A small oil-driven piston moves a slide through this rod. The datum is the piston's inner floor, where the rod seats.

- Piston: M2 thread through its 2.4 mm head, at the floor.
- Slide's bracket: its seat is 20.1 mm from the datum and 0.8 mm thick. An M1.6 x 4 screw holds it from outside.
- A return spring stands round the rod on the same floor, with a 5.3 mm inside diameter.
- The cylinder's end wall is 1.5 mm thick with a 4.1 mm hole. Its outer face is 19.9 mm from the datum with the piston fully in, and 9.3 mm fully out. The rod must not touch the hole.
- The rod must be held against turning while the bracket's screw is tightened, with the piston already in its cylinder.
- Load: 9.5 N along the axis.
- Clean, dry and indoors. 600 a year.

With only 9.5 N to carry, clearance and assembly decide the shape. At 3.5 mm the rod clears the end wall's hole by 0.3 mm all round and the spring by 0.9 mm. The slide does the guiding, and the rod never rubs.

It is turned from C360 brass, which cuts cleanly at this size. An M2 stud, 2.4 mm long with a relief at its shoulder, goes into the piston with thread lock. The push passes through the shoulder, so the small thread carries only the return pull.

The far end is tapped M1.6, 4 mm deep, for the 3.2 mm of screw that passes the bracket. Two flats, 3 mm apart and 4 mm long, take a spanner there. They stand outside the cylinder from mid stroke outward, so the bracket's screw can be tightened without turning the rod in its piston. The flats leave 0.7 mm of brass beside the thread.

The model, in build123d:

```python
"""Push rod. Thread-locked in its piston. A spanner holds it by its flats while the end bracket is screwed on."""

from dataclasses import dataclass
from math import radians, tan
from build123d import *

NZ = (0, 0, -1)
SIDES = (-1, 1)
ON_FACE = (Align.CENTER, Align.CENTER, Align.MIN)
PITCH = {1.6: 0.35, 2: 0.4, 2.5: 0.45, 3: 0.5}  # ISO metric coarse
DRILL_POINT = 140
EDGE = 0.3  # broken edges and lead-ins


@dataclass(frozen=True)
class Bore:
    """A hole that starts at a point and runs into the piece."""

    at: tuple
    into: tuple
    d: float
    depth: float
    pitch: float = 0  # tapped
    blind: bool = False  # ends in the drill's point
    floor: bool = False  # ends on a flat floor or step
    reamed: bool = False
    sink: float = 0  # diameter of a 90 degree countersink
    counterbore: tuple = (0, 0)  # diameter, depth
    lead: float = 0  # chamfer at the mouth
    point: float = DRILL_POINT

    @property
    def core(self):
        return round(self.d - self.pitch, 2)

    @property
    def drilled(self):
        """Depth of the drill's full diameter."""
        return self.depth + 1.6 * self.pitch * self.blind

    @property
    def cones(self):
        """Diameter and depth of each 90 degree cone."""
        mouth = (self.counterbore[0] or self.d) + 2 * self.lead
        return [cone for cone, has in (((self.sink, self.counterbore[1]), self.sink), ((round(mouth, 2), 0), self.lead)) if has]

    @property
    def seat(self):
        """Where a screw's head bears."""
        return Plane(Vector(self.at) + Vector(self.into) * self.counterbore[1], z_dir=-Vector(self.into)).location


def tapped(at, into, d, depth, pitch=None, **more):
    return Bore(at, into, d, depth, pitch or PITCH[d], **{"blind": True, **more})


def point_length(d, angle=DRILL_POINT):
    return d / 2 / tan(radians(angle / 2))


def drill(bores):
    for bore in bores:
        with Locations(Plane(bore.at, z_dir=bore.into)):
            Cylinder(bore.d / 2, bore.depth, align=ON_FACE, mode=Mode.SUBTRACT)
            if bore.counterbore[0]:
                Cylinder(bore.counterbore[0] / 2, bore.counterbore[1], align=ON_FACE, mode=Mode.SUBTRACT)
            for d, depth in bore.cones:
                with Locations((0, 0, depth)):
                    Cone(d / 2, 0, d / 2, align=ON_FACE, mode=Mode.SUBTRACT)
            if bore.blind:
                Cylinder(bore.core / 2, bore.drilled, align=ON_FACE, mode=Mode.SUBTRACT)
                with Locations((0, 0, bore.drilled)):
                    Cone(bore.core / 2, 0, point_length(bore.core, bore.point), align=ON_FACE, mode=Mode.SUBTRACT)


def block(x, y, z, mode=Mode.ADD):
    with Locations((sum(x) / 2, sum(y) / 2, sum(z) / 2)):
        Box(*(abs(b - a) for a, b in (x, y, z)), mode=mode)


def outline(plane, points):
    """A sketch through the corners (u, v); a third number rounds that corner."""
    with BuildSketch() as flat:
        Polygon(*[p[:2] for p in points], align=None)
        for u, v, radius in (p for p in points if len(p) == 3):
            fillet(flat.vertices().sort_by_distance((u, v, 0))[0], radius)
    return plane * flat.sketch


def turned(profile, mode=Mode.ADD):
    """A round body about z, from its (diameter, z) corners."""
    corners = [(0, profile[0][1]), *[(d / 2, z) for d, z in profile if d], (0, profile[-1][1])]
    revolve(outline(Plane.XZ, corners), Axis.Z, mode=mode)


def band(d, z0, z1, low=EDGE, high=EDGE):
    """Profile corners of one diameter, with a chamfer at each end that has one."""
    return [*([(d - 2 * low, z0), (d, z0 + low)] if low else [(d, z0)]), *([(d, z1 - high), (d - 2 * high, z1)] if high else [(d, z1)])]


@dataclass(frozen=True)
class Stud:
    """An outside thread along z from a shoulder to its tip, with a relief at the shoulder."""

    d: float
    pitch: float
    shoulder: float
    tip: float

    @property
    def relief(self):
        return max(2 * self.pitch, 1)

    @property
    def root(self):
        return round(self.d - 1.3 * self.pitch, 1)

    @property
    def start(self):
        return self.shoulder + (self.relief if self.tip > self.shoulder else -self.relief)

    @property
    def profile(self):
        lead = (self.d - self.root) / 2
        if self.tip > self.shoulder:
            return band(self.root, self.shoulder, self.start, 0, 0) + band(self.d, self.start, self.tip, 0, lead)
        return band(self.d, self.tip, self.start, lead, 0) + band(self.root, self.start, self.shoulder, 0, 0)


FINE_TRAVEL = 10
STROKE = FINE_TRAVEL / 2  # each way from the middle
CROWN = 1  # piston's crown above the diaphragm's seat at mid stroke
RIM_GAP = 0.8
SPIGOT_L = 3.2
SOCKET_DEPTH = SPIGOT_L + RIM_GAP
BODY_L = 18.2
RING_L = 4.1
SLAVE_SEAT = SOCKET_DEPTH - BODY_L - RING_L
SLAVE_CROWN = SLAVE_SEAT + CROWN
ROD_D = 3.5
ROD_AF, ROD_FLAT_L = 3, 4
PISTON_HEAD_T = 2.4
ROD_THREAD = 2
SPRING_FOOT = SLAVE_CROWN + PISTON_HEAD_T
ROD_SEAT_DEPTH = 0.2
ROD_SEAT_X = STROKE + ROD_SEAT_DEPTH
PUSH_ROD_L = ROD_SEAT_X - SPRING_FOOT
PUSH_ROD_STUD = Stud(ROD_THREAD, PITCH[ROD_THREAD], 0, -PISTON_HEAD_T)
PUSH_ROD_PROFILE = PUSH_ROD_STUD.profile + band(ROD_D, 0, PUSH_ROD_L, 0, 0.15)
PUSH_ROD_THREAD = tapped((0, 0, PUSH_ROD_L), NZ, 1.6, 4)

with BuildPart() as part:
    turned(PUSH_ROD_PROFILE)
    for side in SIDES:
        block((side * ROD_AF / 2, side * ROD_D), (-ROD_D, ROD_D), (PUSH_ROD_L - ROD_FLAT_L, PUSH_ROD_L), Mode.SUBTRACT)
    drill([PUSH_ROD_THREAD])

result = part.part
```
